A small servo motor turns a robot's forearm through a 47-tooth gear of module 1, whose axis lies 37 mm from the motor's. The part in question goes on the motor's shaft, which is 8 mm thick with a 2 mm key. From the motor's face, the rotor's shoulder stands at 3 mm, the shaft ends at 12 mm with an M3 thread, and the mating teeth run from 14.5 to 24.5 mm. Motor and part are fitted together through a 30 mm bore. The motor peaks at about 1 N m and reaches 6000 rpm, in grease. 300 are required yearly.

The mating teeth begin beyond the end of the shaft, so this pinion has to reach out past it. Its 18 mm hub starts at the rotor's shoulder and carries the teeth from 14.5 to 22.5 mm.

Centre distance and module give 27 teeth and a 29 mm tip diameter, which passes the 30 mm bore with 0.5 mm all round. The tooth load is only 1 / 0.0135 = 74 N, so an 8 mm face is ample.

An 11.5 mm counterbore runs 10 mm in from the toothed end and takes the M3 screw and washer. Its floor lies 0.5 mm past the shaft's end, so the screw clamps the hub against the shoulder. About 6.5 mm of metal remains under the tooth roots. The piece is 42CrMo4: turned, hobbed and broached, with induction-hardened teeth and a ground bore.

The model, in build123d:

```python
"""J4 pinion. z runs along the shaft, away from the motor, whose face lies at z = 134."""

import math
from typing import NamedTuple
from build123d import *

def ring(pcd, count, start=0.0, at=(0, 0)):
    """Points on a bolt circle."""
    turns = [math.radians(start + 360 * k / count) for k in range(count)]
    return tuple((at[0] + pcd / 2 * math.cos(a), at[1] + pcd / 2 * math.sin(a)) for a in turns)


def polar(radius, angle):
    return ring(2 * radius, 1, angle)[0]


LEAD_IN = 0.5
RAMP = 1 / math.tan(math.radians(20))  # length to height of the lead-in for a radial O-ring or a seal's lip


class Servo(NamedTuple):
    frame: float
    flange: float
    pcd: float
    screw: int
    pilot: float
    pilot_h: float
    length: float
    cap: float
    shaft: float
    shaft_l: float
    key: float

    @property
    def large(self):
        return self.frame > 60


WRIST_MOTOR = Servo(40, 5, 46, 4, 30, 2.5, 92, 22, 8, 12, 2)
SMALL_KEYWAY_R = 5
END_GAP = 0.5
END_ROOM_D = 11.5
MOTOR_RING_GROOVE = 1.15
FACE_GROOVE_W = 2.4
J4_SEAT_X = 188
J4_BACK_X = 145.5
J4_INPUT = 31.5
J4_MODULE, J4_PINION_TEETH, J4_WHEEL_TEETH, J4_WHEEL_T = 1, 27, 47, 8  # the pinion passes the motor's pilot bore
J4_PLATE_T = 11.5


def seen_from(side, level, at=(0, 0, 0)):
    """The plane of a face that looks to that side, at that coordinate."""
    normal, x_dir = {"top": ((0, 0, 1), (1, 0, 0)), "bottom": ((0, 0, -1), (1, 0, 0)), "left": ((0, 1, 0), (1, 0, 0)),
                     "right": ((0, -1, 0), (1, 0, 0)), "front": ((1, 0, 0), (0, 1, 0)), "back": ((-1, 0, 0), (0, -1, 0))}[side]
    return Plane([level if n else a for n, a in zip(normal, at)], x_dir, normal)


class Flat(NamedTuple):
    """A faced plane: nothing stays above it."""
    name: str
    top: float = 0


class Seat(NamedTuple):
    """A round pocket, bore or spot face. over: how far above top it is cleared; rough: the hole that is there before; fit: bored, with a lead-in; ramp: how far a 20 degree lead-in for an O-ring opens it, a side."""
    name: str
    d: float
    depth: float
    top: float = 0
    over: float = 0
    rough: float = 0
    fit: bool = False
    at: tuple = ((0, 0),)
    ramp: float = 0


class Drilled(NamedTuple):
    name: str
    at: tuple
    d: float
    depth: float
    top: float = 0
    reamed: bool = False
    angle: float = 140


class Slot(NamedTuple):
    """A straight milled slot, round about its two end points."""
    name: str
    at: tuple
    w: float
    depth: float
    top: float = 0


class BackFace(NamedTuple):
    """Round faces on the far side of a wall, which a disc cutter reaches through the bore at the origin."""
    name: str
    at: tuple
    d: float
    depth: float
    top: float = 0


class Undercut(NamedTuple):
    """A groove in the bore at the origin, or a face behind it, round which a disc cutter runs."""
    name: str
    bore: float
    d: float
    depth: float
    top: float = 0
    at: tuple = ((0, 0),)


class FaceGroove(NamedTuple):
    """A ring groove for an O-ring; d: its middle."""
    name: str
    d: float
    w: float = FACE_GROOVE_W
    depth: float = MOTOR_RING_GROOVE
    top: float = 0
    at: tuple = ((0, 0),)


def turned(profile):
    """The solid of revolution about z of a closed (diameter, z) profile."""
    return Solid.revolve(Face(Wire.make_polygon([(d / 2, 0, z) for d, z in profile])), 360, Axis.Z)


def cutter(cut):
    """What one machining feature takes away, about z."""
    floor, point = cut.top - cut.depth, math.tan(math.radians(20)) / 2
    if isinstance(cut, Seat):
        high, mouth = cut.top + cut.over + 0.01, cut.d + 2 * (cut.ramp or LEAD_IN)
        rim = [(cut.d, cut.top - (RAMP * cut.ramp or LEAD_IN)), (mouth, cut.top), (mouth, high)] if cut.fit else [(cut.d, high)]
        return turned([(0, floor), (cut.d, floor), *rim, (0, high)])
    if isinstance(cut, FaceGroove):
        return turned([(cut.d - cut.w, floor), (cut.d + cut.w, floor), (cut.d + cut.w, cut.top + 1), (cut.d - cut.w, cut.top + 1)])
    if isinstance(cut, (BackFace, Undercut)):
        return Pos(0, 0, floor) * Solid.make_cylinder(cut.d / 2, cut.depth)
    if isinstance(cut, Drilled):
        return turned([(0, floor - cut.d / 2 / math.tan(math.radians(cut.angle / 2))), (cut.d, floor), (cut.d, cut.top + 1), (0, cut.top + 1)])
    core, end = round(cut.d - cut.pitch + 0.01, 1), floor - 3 * cut.pitch
    return turned([(0, end - point * core), (core, end), (core, floor), (cut.d, floor), (cut.d, cut.top + 1), (0, cut.top + 1)])


def machine(setups):
    """Cuts the features of each set-up, (plane, features), from the part that is being built."""
    for plane, cuts in setups.values():
        for cut in cuts:
            if isinstance(cut, Flat):
                add(plane * Pos(-1000, -1000, cut.top) * Solid.make_box(2000, 2000, 200), mode=Mode.SUBTRACT, clean=False)
            elif isinstance(cut, Slot):
                outline = Face(Wire([Edge.make_line(*cut.at)]).offset_2d(cut.w / 2))
                add(plane * Pos(0, 0, cut.top - cut.depth) * Solid.extrude(outline, (0, 0, cut.depth + 0.5)), mode=Mode.SUBTRACT, clean=False)
            else:
                tool = cutter(cut)
                add([plane * Pos(*spot) * Rot(0, 0, 17) * tool for spot in cut.at], mode=Mode.SUBTRACT, clean=False)


class Turning(NamedTuple):
    """Outside and bore of a turned piece as (diameter, z), both with z rising."""
    outside: tuple
    inside: tuple = ()
    edge: float = LEAD_IN

    def contours(self):
        """Outside and bore with their square outer edges chamfered."""
        def broken(line, way):
            line = [(line[0][0] - way * 9, line[0][1]), *line, (line[-1][0] - way * 9, line[-1][1])]
            out = []
            for (d0, z0), (d, z), (d1, z1) in zip(line, line[1:], line[2:]):
                if z0 == z and d1 == d and way * (d - d0) > 3 * self.edge:
                    out += [(d - way * 2 * self.edge, z), (d, z + self.edge)]
                elif z1 == z and d0 == d and way * (d - d1) > 3 * self.edge:
                    out += [(d, z - self.edge), (d - way * 2 * self.edge, z)]
                else:
                    out.append((d, z))
            return out
        return broken(self.outside, 1), broken(self.inside, -1) if self.inside else []


def turn(shape, plane=Plane.XY):
    """Revolves a Turning about the plane's normal, into the part that is being built."""
    outside, inside = shape.contours()
    inside = inside or [(0, outside[0][1]), (0, outside[-1][1])]
    revolve(plane * Face(Wire.make_polygon([(d / 2, 0, z) for d, z in outside + inside[::-1]])), Axis(plane.origin, plane.z_dir))


def block(xs, ys, zs, r=0.0, mode=Mode.ADD):
    """A box between those limits with edges of radius r, into the part that is being built."""
    box = Pos(xs[0], ys[0], zs[0]) * Solid.make_box(xs[1] - xs[0], ys[1] - ys[0], zs[1] - zs[0])
    add(box.fillet(r, box.edges()) if r else box, mode=mode)


def spur_outline(module, teeth, backlash):
    """A 20 degree involute gear's section, with a tooth on +x; the teeth stand a little proud of the blank."""
    pitch, pressure = module * teeth / 2, math.radians(20)
    base, tip, root = pitch * math.cos(pressure), pitch + 1.1 * module, pitch - 1.25 * module
    involute = lambda a: math.tan(a) - a
    half = lambda r: (math.pi * module / 2 - backlash) / (2 * pitch) + involute(pressure) - involute(math.acos(min(base / r, 1)))
    radii = [root + (tip - root) * k / 5 for k in range(6)]
    spot = lambda k, way, r: Vector(*polar(r, 360 * k / teeth + way * math.degrees(half(r))))
    edges = []
    for k in range(teeth):
        edges += [Edge.make_spline([spot(k, -1, r) for r in radii]), Edge.make_line(spot(k, -1, tip), spot(k, 1, tip)),
                  Edge.make_spline([spot(k, 1, r) for r in radii[::-1]]), Edge.make_line(spot(k, 1, root), spot(k + 1, -1, root))]
    return Face(Wire(edges))


class Teeth(NamedTuple):
    module: float
    count: int
    z0: float
    z1: float
    backlash: float = 0.05

    @property
    def tip(self):
        return self.module * (self.count + 2)


def hob(teeth):
    """Cuts the tooth gaps from the part that is being built."""
    gaps = Face(Wire.make_circle(teeth.tip / 2 + 1), [spur_outline(teeth.module, teeth.count, teeth.backlash).outer_wire()])
    extrude(Pos(0, 0, teeth.z0) * gaps, teeth.z1 - teeth.z0, (0, 0, 1), mode=Mode.SUBTRACT)


J4_MOTOR_X = J4_BACK_X - J4_PLATE_T
J4_WHEEL_X = J4_SEAT_X - J4_INPUT
J4_WHEEL_GEAR = Teeth(J4_MODULE, J4_WHEEL_TEETH, J4_WHEEL_X - J4_WHEEL_T, J4_WHEEL_X + 2)
J4_PINION_GEAR = Teeth(J4_MODULE, J4_PINION_TEETH, J4_WHEEL_GEAR.z0, J4_WHEEL_X)
J4_PINION_HUB, J4_PINION_X, J4_PINION_SEAT = 18, J4_MOTOR_X + WRIST_MOTOR.pilot_h + END_GAP, J4_MOTOR_X + WRIST_MOTOR.shaft_l + END_GAP
J4_PINION = Turning(((J4_PINION_HUB, J4_PINION_X), (J4_PINION_HUB, J4_PINION_GEAR.z0), (J4_PINION_GEAR.tip, J4_PINION_GEAR.z0), (J4_PINION_GEAR.tip, J4_WHEEL_X)),
                    ((WRIST_MOTOR.shaft, J4_PINION_X), (WRIST_MOTOR.shaft, J4_WHEEL_X)), edge=0.3)
J4_PINION_CUTS = {"face": (seen_from("top", J4_WHEEL_X), (Seat("end screw", END_ROOM_D, J4_WHEEL_X - J4_PINION_SEAT),))}


def small_keyway(z0, z1):
    """Broaches the keyway in the 8 mm bore of the hub that is being built."""
    block((0, SMALL_KEYWAY_R), (-WRIST_MOTOR.key / 2, WRIST_MOTOR.key / 2), (z0, z1), mode=Mode.SUBTRACT)


with BuildPart() as pinion:
    turn(J4_PINION)
    hob(J4_PINION_GEAR)
    machine(J4_PINION_CUTS)
    small_keyway(J4_PINION_X, J4_PINION_SEAT)

result = pinion.part
```
